The cover of a small rack-carrying robot keeps dust and hands off the works; people lift the 0.7 kg robot by it. Coordinates start on the floor midway between the wheels, nose toward −y. The cover stands on the base at z 8: sides x ±65, corners (65, 63), creases (37, 83), ends y ±89.5. M2.5 screws rise at (±59.5, −45), (±59.5, 58.5) and (±36.5, 77.3). Wheels, 42 mm across and 8 wide, with 3.2 mm shoulders, sit at x ±62, z 21, and rise 1 mm. A 2 mm deck plate lies flush at z 49.5 around a 108 mm ring. A separate front fills the nose up to z 36.8. Base panels 20 mm wide, up to z 35.5, stand in the rear facets, centred 16.5 mm from the corners. A 24.7 × 27 mm display, holes 20.7 × 23, sits at y 40.5, z 23.5 on +x. 150 a year, no injection tooling.

Undercut arches, ledges and bosses in one piece, without a mould, lead to sintered PA12, painted. The walls are 2 mm thick.

Each arch is 44 mm across at the outside and opens to 45.2 mm behind a 1 mm lip, which leaves 0.6 mm over the tread of a raised wheel. The arches narrow to about 35 mm at the base, so the wheels go on after the cover.

A 5 mm wide ledge carries the deck, with sixteen bosses for small thread-forming screws. At the sides, 8 mm webs prop the ledge on the arch liners. The base's screws enter heat-set inserts in 8 mm bosses.

The notches for the rear panels are open at the bottom, with 0.3 mm of room at the sides and top, so the panels stay wired to the base when the cover lifts off. The display sits against a seat inside the wall, with a 0.9 mm recess outside for its bezel. Both ends lean back 19.7 mm from shoulder to deck.

The part in CadQuery (millimetres):

```python
"""Shell."""

from math import atan2, cos, sin, sqrt
import cadquery as cq

HALF_W, CORNER_Y = 65, 63
CREASE_X, CREASE_Y, NOSE_Y = 37, 83, 89.5  # the tail repeats the nose
SKIRT_Z = 8
BROW_Z = 37.1
SHOULDER_Z = 38.5
DECK_Z = 49.5
SLOPE_RUN = 19.7
EDGE_R = 0.5
POST_W = 1.7
SEAM = 0.3
WALL = 2
SHEET_T = 2
FACET_A = atan2(CREASE_Y - CORNER_Y, HALF_W - CREASE_X)
BOW_R = (CREASE_X**2 + (NOSE_Y - CREASE_Y) ** 2) / (2 * (NOSE_Y - CREASE_Y))


def both(*points):
    """The points and their mirror images across the middle of the robot."""
    return [(side * x, y) for x, y in points for side in (1, -1)]


def fourfold(*points):
    return both(*points, *[(x, -y) for x, y in points])


DECK_RIM_END = 3
DECK_RIM_SIDE = 3.6
DECK_SCREWS = fourfold((59, 13.5), (59, 39.5), (34, 57), (12.5, 64))
LEDGE_W, DECK_BOSS_D, DECK_BOSS_Z = 5, 4.6, 42.7
LEDGE_Z = DECK_Z - SHEET_T
CLEAR_16 = 1.8
CLEAR_25 = 2.9
PILOT_16 = 1.25
INSERT_25 = 3.5
INSERT_L = 4
INSERT_BOSS_D = 7
SHELL_SCREWS = both((59.5, -45), (59.5, 58.5), (36.5, 77.3))
WHEEL_R = 21
ARCH_R = 22
WELL_X = 57.3
FENDER_T = 1.5
LINER_R = 22.6
ARCH_LIP = 1
LIGHT_CORNER_R = 0.4
FACET = cq.Plane((HALF_W, -CORNER_Y, 0), (-cos(FACET_A), -sin(FACET_A), 0), (-sin(FACET_A), cos(FACET_A), 0))
DISPLAY_Y = 40.5
DISPLAY_Z = 23.5
BEZEL_W = 25
BEZEL_H = 28.5
DISPLAY_HOLES, BEZEL_T, BEZEL_X = fourfold((10.35, 11.5)), 1, 64.1
GLASS_H = 16.9
GLASS_T = 1.7
COVER_T = 1.5
DISPLAY_X = HALF_W - COVER_T - GLASS_T
SIDE = (DISPLAY_Y, DISPLAY_Z)
PANEL_S = 16.5
PANEL_W = 20
PANEL_TOP = 35.5
PANEL_X, PANEL_Y = HALF_W - PANEL_S * cos(FACET_A), CORNER_Y + PANEL_S * sin(FACET_A)
PANELS = [cq.Plane((s * PANEL_X, PANEL_Y, 0), (0, 0, 1), (s * sin(FACET_A), cos(FACET_A), 0)) for s in (1, -1)]  # x is the height


def plan(z, grow=0, back=0, side=None):
    """The body's outline at height z: grown all round (the sides by their own amount), both ends moved back."""
    nx, ny = sin(FACET_A), cos(FACET_A)
    x = HALF_W + (grow if side is None else side)
    facet = nx * HALF_W + ny * (CORNER_Y - back) + grow
    centre, r = NOSE_Y - back - BOW_R, BOW_R + grow
    out = facet - ny * centre
    along = sqrt(r * r - out * out)
    y, kx, ky = (facet - nx * x) / ny, out * nx - along * ny, centre + out * ny + along * nx
    # the crease lies on the positive side of the middle
    kx = abs(kx)
    return (
        cq.Workplane("XY", origin=(0, 0, z))
        .moveTo(-kx, -ky)
        .lineTo(-x, -y)
        .lineTo(-x, y)
        .lineTo(-kx, ky)
        .threePointArc((0, centre + r), (kx, ky))
        .lineTo(x, y)
        .lineTo(x, -y)
        .lineTo(kx, -ky)
        .threePointArc((0, -centre - r), (-kx, -ky))
        .close()
    )


def slope(lower, upper):
    """The solid with straight flanks between two outlines."""
    return cq.Solid.makeLoft([lower.val(), upper.val()], True)


def level(z):
    return z if isinstance(z, cq.Plane) else cq.Plane.XY((0, 0, z))


def discs(points, d, z=0):
    return cq.Workplane(level(z)).pushPoints(points).circle(d / 2)


def pads(points, w, h, z=0, r=0):
    rectangles = cq.Workplane(level(z)).pushPoints(points).rect(w - 2 * r, h - 2 * r)
    return rectangles.offset2D(r) if r else rectangles


def across(x, y=0, z=0):
    """The plane square to the axle, with y along its x and height along its y."""
    return cq.Plane.YZ((x, y, z))


ceiling = LEDGE_Z - WALL
shell = (
    plan(SKIRT_Z)
    .extrude(SHOULDER_Z - SKIRT_Z)
    .union(slope(plan(SHOULDER_Z), plan(DECK_Z, back=SLOPE_RUN)))
    .edges()
    .filter(lambda e: e.Center().z > SKIRT_Z + 1)
    .fillet(EDGE_R)
)

# hollow, with the deck's recess and ledge
eaves = BROW_Z + 0.3
shell = (
    shell.cut(plan(SKIRT_Z, -WALL).extrude(eaves - SKIRT_Z))
    .cut(slope(plan(eaves, -WALL), plan(ceiling, -WALL, SLOPE_RUN * (ceiling - eaves) / (DECK_Z - SHOULDER_Z))))
    .cut(plan(LEDGE_Z, -DECK_RIM_END, SLOPE_RUN, -DECK_RIM_SIDE).extrude(SHEET_T))
    .cut(plan(ceiling, -DECK_RIM_END - LEDGE_W, SLOPE_RUN, -DECK_RIM_SIDE - LEDGE_W).extrude(WALL))
    .union(discs(DECK_SCREWS, DECK_BOSS_D, DECK_BOSS_Z).extrude(LEDGE_Z - DECK_BOSS_Z))
    .cut(discs(DECK_SCREWS, PILOT_16, DECK_BOSS_Z).extrude(LEDGE_Z - DECK_BOSS_Z))
)

# opening for window and lights
outside, inside = (FACET.toWorldCoords((POST_W, 0, d)) for d in (-1, 2 * WALL))
edge = [(inside.x, inside.y), (outside.x, outside.y), (outside.x, -NOSE_Y - 1)]
opening = (
    cq.Workplane("XY", origin=(0, 0, SKIRT_Z))
    .polyline(edge + [(-x, y) for x, y in edge[::-1]])
    .close()
    .extrude(BROW_Z - SKIRT_Z)
    .edges(">Z")
    .filter(lambda e: e.Length() < 3 * WALL)
    .fillet(LIGHT_CORNER_R + SEAM)
)
shell = shell.cut(opening)

# wheel arches and their liners
for side in (1, -1):
    well = across(side * WELL_X)
    shell = (
        shell.union(discs([(0, WHEEL_R)], 2 * (LINER_R + FENDER_T), well).extrude(side * (HALF_W - WALL - WELL_X)))
        .cut(discs([(0, WHEEL_R)], 2 * LINER_R, well).extrude(side * (HALF_W - ARCH_LIP - WELL_X)))
        .cut(discs([(0, WHEEL_R)], 2 * ARCH_R, well).extrude(side * (HALF_W - WELL_X)))
    )
shell = shell.cut(plan(SKIRT_Z, 1).extrude(-WHEEL_R))

# webs that prop the ledge on the liners, where the deck is narrowest
crown = WHEEL_R + LINER_R + FENDER_T / 2
shell = shell.union(
    pads(both(((WELL_X + HALF_W - WALL) / 2, 0)), HALF_W - WALL - WELL_X, 8, crown).extrude(ceiling - crown)
)

# bosses for the base's screws
shell = (
    shell.union(discs(SHELL_SCREWS, INSERT_BOSS_D + 1, SKIRT_Z).extrude(2 * INSERT_L))
    .cut(discs(SHELL_SCREWS, INSERT_25, SKIRT_Z).extrude(INSERT_L))
    .cut(discs(SHELL_SCREWS, CLEAR_25, SKIRT_Z).extrude(2 * INSERT_L))
)

# seats of display and bezel
seat = across(DISPLAY_X, *SIDE)
shell = (
    shell.union(pads([(0, 0)], BEZEL_W, BEZEL_H, seat).extrude(HALF_W - WALL - DISPLAY_X))
    .cut(pads([(0, 0)], BEZEL_W + 2 * SEAM, BEZEL_H + 2 * SEAM, across(BEZEL_X, *SIDE), 0.6).extrude(BEZEL_T))
    .cut(pads([(0, 0)], BEZEL_W + 2 * SEAM, GLASS_H + 1, seat).extrude(HALF_W - DISPLAY_X))
    .cut(discs(DISPLAY_HOLES, CLEAR_16 + 0.2, seat).extrude(HALF_W - DISPLAY_X))
)

# notches for the base's two panels
for panel in PANELS:
    shell = shell.cut(
        pads([((PANEL_TOP + SEAM) / 2, 0)], PANEL_TOP + SEAM, PANEL_W + 2 * SEAM, panel, 1 + SEAM).extrude(-WALL)
    )

result = shell
```
